This piece closes the front of a 40 mm square servo motor and bolts it to a machine, which has a 30 H7 seat 3 mm deep and takes two M4 cap screws on a 46 mm circle at -45° and 135°, heads behind the flange. Measured backward from the mounting face, a ball bearing, 8 x 19 x 6, its outer ring free to slide, lies from -0.8 to 5.2 with a wave washer 18.6 across and 0.7 high before it; a square tube starts at 8, its 36 mm bore free for 1.5 mm; potted coils fill radii 10.25 to 16.85 from 4.6 on, or from 5.5 inside radius 12.3; and M3 tie screws arrive from the rear at 45° and 225° on the same circle, tips at 3.5. The bearing brings 107 N sideways and the stator 0.95 N m, at up to 95 °C; we need 50,000 a year.

One piece must line up the machine's seat, the bearing and the tube, so pilot, pocket and register are all turned on a single A380 die casting. The pilot is held true to the pocket within 0.02 mm.

The flange is 5 mm thick at the M4 corners. Behind it these corners are cut back to a barrel of 19.4 mm radius, less draft, because the screw heads reach in to 19.5. The other two corners stay full for 8 mm, so the tie screws reach 4.5 mm into them.

The pocket is 19.02 mm across, so the outer ring can slide. A lip 0.75 mm thick round a 13.2 mm opening carries the wave washer. At 107 N the ring presses on the pocket with only 107 / (19 x 6) = 0.9 MPa.

The bearing boss ends at 5.2 mm, 0.3 short of the resin. Round it the casting is hollow down to 3 mm for the coil ends. The register is 1.3 mm long and stops 0.2 mm before the end of the free bore.

CAD program (CadQuery, mm):

```python
"""Front bracket."""

import cadquery as cq
from math import cos, radians, sin, sqrt, tan

SQUARE = 40
OVER_CORNERS = 55
EDGE_R = 1
RELIEF = 8  # cut from a corner, for a screw head
FRONT_L = 8
BOLT_R = 46 / 2
MOUNT_ANGLES, TIE_ANGLES = (-45, 135), (45, 225)
BARREL_R = 19.4  # floor of the reliefs
REGISTER_PLAY = 0.02
LEAD_IN = 0.3
STOCK = 0.5
DRAFT = 1.5
CORE_DRAFT = 2.5
TIE_SCREW = (3, 50)
FRONT_BEARING = (8, 19, 6, 11.5, 3.2)  # 698 ZZ
BEARING_PLAY = 0.02
WAVE_FITTED = 0.7
EAR = 5
MOUNT_HOLE, MOUNT_MOUTH, TIE_MOUTH = 4.5, 5, 3.3
PILOT_D, PILOT_H = 30, 2.5
RING_D, RING_DEPTH = 20.4, 0.25
OPENING_D, LIP = 13.2, 0.75
FRONT_REGISTER_D, FRONT_REGISTER_L = 36, 1.3  # ends short of the stack
FRONT_ROOM_R, FRONT_FLOOR, FRONT_BOSS_R = 17.2, 3, 11.6
POCKET_FLOOR = RING_DEPTH + LIP - PILOT_H
FRONT_BEARING_AT = POCKET_FLOOR + WAVE_FITTED
FRONT_BOSS_END = FRONT_BEARING_AT + FRONT_BEARING[2]


def polar(radius, angle):
    return radius * cos(radians(angle)), radius * sin(radians(angle))


def ring_of(radius, angles):
    return [polar(radius, angle) for angle in angles]


def slope(angle, length):
    return length * tan(radians(angle))


def half_section(*points):
    """Half an axial section, through (radius, z) or (radius, z, corner radius)."""
    corners = [point[:2] for point in points]
    section = cq.Sketch().polygon(corners + corners[:1])
    for point in points:
        if len(point) == 3:
            corner = cq.selectors.NearestToPointSelector((*point[:2], 0))
            section.reset().vertices(corner).fillet(point[2])
    return cq.Workplane("XZ").placeSketch(section.reset())


def housing_outline(z, relieved=(), barrel_r=BARREL_R):
    """The motor's square, with the corners at the given angles cut back to the barrel."""
    outline = cq.Sketch().rect(SQUARE, SQUARE).circle(OVER_CORNERS / 2, mode="i")
    if relieved:
        outline.push(ring_of(SQUARE / sqrt(2), relieved)).rect(2 * RELIEF, 2 * RELIEF, mode="s")
        outline.reset().circle(barrel_r).clean()
    outline.reset().vertices().fillet(EDGE_R).reset()
    return cq.Workplane("XY", origin=(0, 0, z)).placeSketch(outline)


def front_casting():
    """The front bracket as it leaves the die, which parts at the flange face."""
    top = FRONT_L + FRONT_REGISTER_L + STOCK
    pilot_r, register_r, pocket_r = PILOT_D / 2 + STOCK, FRONT_REGISTER_D / 2 + STOCK, FRONT_BEARING[1] / 2 - LEAD_IN
    ears = housing_outline(-STOCK).extrude(EAR + STOCK, taper=DRAFT)
    body = housing_outline(-STOCK, MOUNT_ANGLES).extrude(FRONT_L + 2 * STOCK, taper=DRAFT)
    pilot = half_section(
        (0, -PILOT_H), (pilot_r - slope(CORE_DRAFT, PILOT_H), -PILOT_H), (pilot_r, -STOCK, 0.8),
        (pilot_r + 2, -STOCK), (0, 0)).revolve()
    register = half_section(
        (0, FRONT_L), (register_r, FRONT_L), (register_r - slope(CORE_DRAFT, top - FRONT_L), top), (0, top)).revolve()
    # room for the coil ends, bearing boss and cored pocket
    room = half_section(
        (0, -STOCK), (pocket_r - slope(CORE_DRAFT, FRONT_BOSS_END + STOCK), -STOCK, 0.8), (pocket_r, FRONT_BOSS_END),
        (FRONT_BOSS_R, FRONT_BOSS_END, 0.5), (FRONT_BOSS_R + slope(2 * CORE_DRAFT, FRONT_BOSS_END - FRONT_FLOOR), FRONT_FLOOR, 1),
        (FRONT_ROOM_R - slope(CORE_DRAFT, top - FRONT_FLOOR), FRONT_FLOOR, 1), (FRONT_ROOM_R, top), (0, top)).revolve()
    return ears.union(body).union(pilot).union(register).cut(room)


end, out = FRONT_L + FRONT_REGISTER_L, SQUARE
pilot_r, register_r, pocket_r = PILOT_D / 2, (FRONT_REGISTER_D - REGISTER_PLAY) / 2, (FRONT_BEARING[1] + BEARING_PLAY) / 2

# flange face and pilot
flange_cut = half_section(
    (pilot_r - LEAD_IN, -PILOT_H), (out, -PILOT_H), (out, 0), (pilot_r, 0), (pilot_r, LEAD_IN - PILOT_H)).revolve()
# back face and register
back_cut = half_section(
    (out, FRONT_L), (out, end + 1), (0, end + 1), (0, end), (register_r - LEAD_IN, end),
    (register_r, end - LEAD_IN), (register_r, FRONT_L)).revolve()
# faced ring, opening, and the pocket in which the outer ring slides
pocket_cut = half_section(
    (0, -PILOT_H), (RING_D / 2, -PILOT_H), (RING_D / 2, RING_DEPTH - PILOT_H), (OPENING_D / 2, RING_DEPTH - PILOT_H),
    (OPENING_D / 2, POCKET_FLOOR), (pocket_r, POCKET_FLOOR), (pocket_r, FRONT_BOSS_END - LEAD_IN),
    (pocket_r + LEAD_IN, FRONT_BOSS_END), (0, FRONT_BOSS_END)).revolve()

flange_face = cq.Workplane(cq.Plane(origin=(0, 0, 0), xDir=(1, 0, 0), normal=(0, 0, -1)))
bracket = (
    front_casting()
    .cut(flange_cut)
    .cut(back_cut)
    .cut(pocket_cut)
    .copyWorkplane(flange_face)
    .pushPoints(ring_of(BOLT_R, [-angle for angle in MOUNT_ANGLES]))
    .cskHole(MOUNT_HOLE, MOUNT_MOUTH, 90)
    .pushPoints(ring_of(BOLT_R, [-angle for angle in TIE_ANGLES]))
    .cskHole(TIE_SCREW[0], TIE_MOUTH, 90)
)

result = bracket
```
